Please design the lid over one pole's arc chamber in a withdrawable circuit breaker. It holds down the gas filter and sends the gas out towards the rear, away from the operator.

Measure from the casing's front edge, its top face and the pole's middle line. The casing is 152 mm deep; poles are 95 mm apart, each with its own lid. The filter lies flush with the casing's top, from 12 to 140 mm back and 40 mm to each side. Its holes, 2500 mm² in all, lie 24 to 128 mm back and 4.7 to 35.3 mm off the middle line. For the lid's screws the casing's top has four M5 inserts, 28 mm to each side of the middle line, 6 and 146 mm back.

A heat-resistant shield overhead starts 49 mm back; in front of that are control terminals, which the gas must not reach. The breaker slides out under these terminals, 14.5 mm above the casing, so nothing may stand higher.

The gas comes from faults of up to 65 kA at 690 V. 60,000 lids a year.

The filter lets gas out from 24 mm back, but it may leave the lid only behind 49 mm. So the lid has hollows underneath that collect the gas and slots further back that release it. Two plenums, 5.5 deep, span all the filter's holes. Eighteen slots 6 wide open from 53 to 135 mm back, all under the shield. Even at their narrow lower ends they total about 3000 mm², more than the filter's 2500, so they don't throttle it. The plenums do, in front: the holes ahead of the first slots, about 700 mm², have only 2 × 32 × 5.5 = 350 mm² of plenum through which to flow back. That leaves the gas a way out of about 2150 mm² in all.

The rim and an 8 mm rib between the plenums press on the filter, which therefore needs no screws of its own.

The lid is 93 wide, 2 mm short of its neighbour, and 13.5 high, which leaves 1.0 under the terminals. A screw head of 3.7 on top would strike them, so the four M5 screws sit in recesses 5.5 deep.

SMC insulates above live arc plates and doesn't melt in the gas. Compression moulding forms plenums, slots and recesses in one pull.

CAD program (CadQuery, mm):

```python
"""Arc cover. Its rim and middle rib hold the filter down. Two plenums gather the gas from all of the filter's holes, and lead it to slots that lie wholly under the arc shield.
X = 0 is the pole's middle line, Y = 110 the casing's front edge, with Y to the rear, and Z = 0 the casing's top face."""

from math import copysign
import cadquery as cq

SIDES = (-1, 1)
DRAFT = 0.6

CASING_Y = (110, 185, 262)
CHUTE_Y = 186
CHUTE_HALF = 36
ARC_SCREWS_Y = (116, 256)
ARC_SCREWS, ARC_COVER_H, ARC_SCREW_SEAT, PLENUM = [(s * 28, y) for y in ARC_SCREWS_Y for s in SIDES], 13.5, 8, 5.5

outline = (
    cq.Sketch()
    .push([(0, (CASING_Y[0] + CASING_Y[2]) / 2)])
    .rect(93, CASING_Y[2] - CASING_Y[0])
    .reset()
    .vertices()
    .fillet(3)
)
cover = cq.Workplane("XY").placeSketch(outline).extrude(ARC_COVER_H, taper=DRAFT)

plenum_outlines = (
    cq.Sketch()
    .push([(s * (4 + CHUTE_HALF) / 2, CHUTE_Y + 2) for s in SIDES])
    .rect(CHUTE_HALF - 4, 116)
    .reset()
    .vertices()
    .fillet(2)
)
plenums = cq.Workplane("XY").placeSketch(plenum_outlines).extrude(PLENUM, taper=DRAFT)

slots = (
    cq.Workplane("XY", origin=(0, 0, ARC_COVER_H))
    .pushPoints([(s * 20, CHUTE_Y - 20 + 9.5 * k) for s in SIDES for k in range(9)])
    .slot2D(24 + 6, 6)
    .extrude(PLENUM - ARC_COVER_H, taper=DRAFT)
)

screw_pockets = (
    cq.Workplane("XY", origin=(0, 0, ARC_COVER_H))
    .pushPoints([(x, y + copysign(5, y - CHUTE_Y)) for x, y in ARC_SCREWS])
    .slot2D(10 + 11, 11, 90)
    .extrude(ARC_SCREW_SEAT - ARC_COVER_H, taper=DRAFT)
)

screw_holes = (
    cq.Workplane("XY", origin=(0, 0, ARC_SCREW_SEAT))
    .pushPoints(ARC_SCREWS)
    .circle(5.6 / 2)
    .extrude(-ARC_SCREW_SEAT, taper=DRAFT)
)

result = cover.cut(plenums).cut(slots).cut(screw_pockets).cut(screw_holes)
```
